This piece carries the feet of two guide rods behind a kiosk's door, just above a round serving hatch. A clear shutter slides on the rods and has to pass it.

From a datum on the door's inner face, midway between the rods (x sideways, y inwards): the rods are 8 mm in diameter, at (±125, 33.5), with an M4 thread 8 mm deep in each lower end. The shutter is 224 mm wide and occupies y = 16.5 to 20.5 as it passes. If the drive overruns, the slider comes down on the piece near the rods with up to 47 N, possibly all on one side.

The door is 1.5 mm mild steel and gets painted once it's complete. Yearly need: 300.

The shutter must pass between the rods, so the bracket is a flat U: a strip along the door with an arm out to each rod. One laser-cut piece of 4 mm S235 keeps both rods at the right spacing, and it is welded to the door along its straight edge.

The arms are 20 mm wide and their inner edges stand 230 mm apart, 3 mm clear of the shutter on each side. The strip is 10.5 mm deep, which leaves 6 mm in front of the shutter.

With 47 N on one rod, 23 mm from the arm's root, the moment is 1,080 N mm. A 20 × 4 mm section takes that at 20 MPa. A 4.5 mm hole under each rod lets an M4 screw pull the rod down onto the plate. The arm ends are rounded to 9 mm.

The part in FreeCAD (millimetres):

```python
"""Rod bracket. The origin is midway between the rods' axes, so the door's inner face is at y = -33.5."""

import FreeCAD as App
import Part
from FreeCAD import Vector

DOOR_T = 1.5
CLEARANCE = {3: 3.4, 4: 4.5, 5: 5.5, 6: 6.6, 8: 9}
THICKNESS = 4


def upright_edges(shape, y):
    """The edges along z at this y."""
    return [
        e for e in shape.Edges
        if abs(e.CenterOfMass.y - y) < 1e-4 and abs(e.CenterOfMass.z - THICKNESS / 2) < 1e-4
    ]


SHUTTER_Y = 35
SHUTTER_RODS = (-125, 125)

arm = [(SHUTTER_RODS[1] - 10, -23), (SHUTTER_RODS[1] - 10, 10), (SHUTTER_RODS[1] + 10, 10), (SHUTTER_RODS[1] + 10, DOOR_T - SHUTTER_Y)]
points = [Vector(x, y, 0) for x, y in arm + [(-x, y) for x, y in arm[::-1]]]
part = Part.Face(Part.makePolygon(points + points[:1])).extrude(Vector(0, 0, THICKNESS))

# Round the arms' ends and the inner corners
part = part.makeFillet(9, upright_edges(part, 10))
part = part.makeFillet(4, upright_edges(part, -23))

for x in SHUTTER_RODS:
    part = part.cut(Part.makeCylinder(CLEARANCE[4] / 2, THICKNESS + 2, Vector(x, 0, -1)))

result = part
Part.show(result)
```
